- Front skin of an electrics cabinet's door, 12 a year. Datum: lower left corner of its front face.
- Fills a front 2000 mm high between a fixed strip 4 mm left of the datum and the machine's right side at 756 mm. The visible right edge is to be well rounded.
- Left: foam gasket, its front 47 mm behind the face, to be pressed in by 2 mm. Right: a side panel begins 63 mm behind the face, and hinges need 6 mm before it.
- Monitor with grip: x 109 to 627, z 917 to 1247, 25 mm of finger room below.
- Keyboard flap: x 107 to 629, z 652 to 823, 25 mm of finger room above.
- At z 868: USB inserts 18 × 15 at x 148 and 196, buttons 16 at 518 and 561, lamp 6 at 599. Lock 22 at x 57, z 835.
- Carries a console of about 20 kg.

I make the skin from one 2 mm DC01 sheet, laser-cut with all its openings and folded along its two long edges. At this number a pressed door is out of the question. The left flange is 49 mm deep, so its edge sinks 2 mm into the gasket. The right edge is a 50 mm radius that runs into a flange 57 mm deep, leaving 6 mm for the hinges. These two folds also stiffen the 2000 mm height. Monitor and flap each get an opening 529 mm wide, 364 and 204 mm high, which includes the finger room. Between them remains a bridge 37 mm high, and the row of buttons and sockets sits in it. The cut-outs for buttons, lamp and USB inserts are 0.4 mm larger than the parts themselves: buttons 16.4, lamp 6.4, USB 18.4 × 15.4. The paint takes up to half of that; with cut-outs no larger than the parts, these wouldn't go in once the sheet is painted. Top and bottom stay open, so the sheet folds freely; separate plates close them.

The model, in CadQuery:

```python
"""Cabinet door, in the machine's coordinates: the brief's datum lies at x = 824, y = 0, z = 245; y runs to the rear, z up."""

import cadquery as cq

LEFT, RIGHT, BACK = -705, 1580, 1380  # faces of the covers at the sides, of the cage at the back; the cabinet's front is y = 0
SKIRT, TOP = 245, 2245  # lower and upper edge of the covers
SHEET = 2
TRAY = 25

CAGE_TUBE = (40, 5, 7)  # square tube of the frame behind the door: side, wall, corner radius
CAGE_HALF = CAGE_TUBE[0] / 2
CAGE_X = (LEFT + TRAY + CAGE_HALF, 800, RIGHT - TRAY - CAGE_HALF)
CAGE_FRONT, CAGE_REAR = (160, TRAY, 63), BACK - CAGE_HALF
POST_Y = (CAGE_FRONT[2] + CAGE_HALF, 494, 1108, CAGE_REAR)  # posts of the right side
CORNER_R = 50
STRIP_X = (639, CAGE_X[1] + CAGE_HALF)
FRONT_PANEL_Y = (POST_Y[0] - CAGE_HALF, POST_Y[1] + CAGE_HALF)
HINGE_GAP = 6
CABINET_DOOR_X, CABINET_DOOR_EDGE = STRIP_X[1] + 4, FRONT_PANEL_Y[0] - HINGE_GAP
JAMB = (30, 10)
GASKET_GAP = 6
JAMB_FACE = CAGE_FRONT[1] + CAGE_TUBE[0] - JAMB[1]  # behind the cabinet door's free edge
LOCKS = [(881, 1080)]
CONSOLE_X = 1192
CONSOLE_HALF = 264.5
SCREEN_OPENING, FLAP_OPENING, BUTTON_Z = (1133, 1497), (892, 1096), 1113
USB_PORTS, CONSOLE_BUTTONS = ([(x, BUTTON_Z) for x in xs] for xs in ((972, 1020), (1342, 1385, 1423)))

BEND_R = 2 * SHEET  # outside radius of the bend at the free edge
PLAY = 0.4  # cut-outs for buttons, lamp and USB inserts are so much larger than the parts; paint takes up to half of it

# bent sheet, drawn along its outside and back along its inside
door = (
    cq.Workplane("XY", origin=(0, 0, SKIRT))
    .moveTo(CABINET_DOOR_X, JAMB_FACE - GASKET_GAP)
    .lineTo(CABINET_DOOR_X, BEND_R)
    .tangentArcPoint((CABINET_DOOR_X + BEND_R, 0), relative=False)
    .lineTo(RIGHT - CORNER_R, 0)
    .tangentArcPoint((RIGHT, CORNER_R), relative=False)
    .lineTo(RIGHT, CABINET_DOOR_EDGE)
    .lineTo(RIGHT - SHEET, CABINET_DOOR_EDGE)
    .lineTo(RIGHT - SHEET, CORNER_R)
    .tangentArcPoint((RIGHT - CORNER_R, SHEET), relative=False)
    .lineTo(CABINET_DOOR_X + BEND_R, SHEET)
    .tangentArcPoint((CABINET_DOOR_X + SHEET, BEND_R), relative=False)
    .lineTo(CABINET_DOOR_X + SHEET, JAMB_FACE - GASKET_GAP)
    .close()
    .extrude(TOP - SKIRT)
)

front = cq.Workplane("XZ")
for zs in (SCREEN_OPENING, FLAP_OPENING):
    opening = (
        front.center(CONSOLE_X, sum(zs) / 2)
        .rect(2 * CONSOLE_HALF, zs[1] - zs[0])
        .extrude(-SHEET)
        .edges("|Y")
        .fillet(2)
    )
    door = door.cut(opening)

door = (
    door.cut(front.pushPoints(USB_PORTS).rect(18 + PLAY, 15 + PLAY).extrude(-SHEET))
    .cut(front.pushPoints(CONSOLE_BUTTONS[:2]).circle((16 + PLAY) / 2).extrude(-SHEET))
    .cut(front.pushPoints(CONSOLE_BUTTONS[2:]).circle((6 + PLAY) / 2).extrude(-SHEET))
    .cut(front.pushPoints(LOCKS).circle(22.5 / 2).extrude(-SHEET))
)

result = door
```
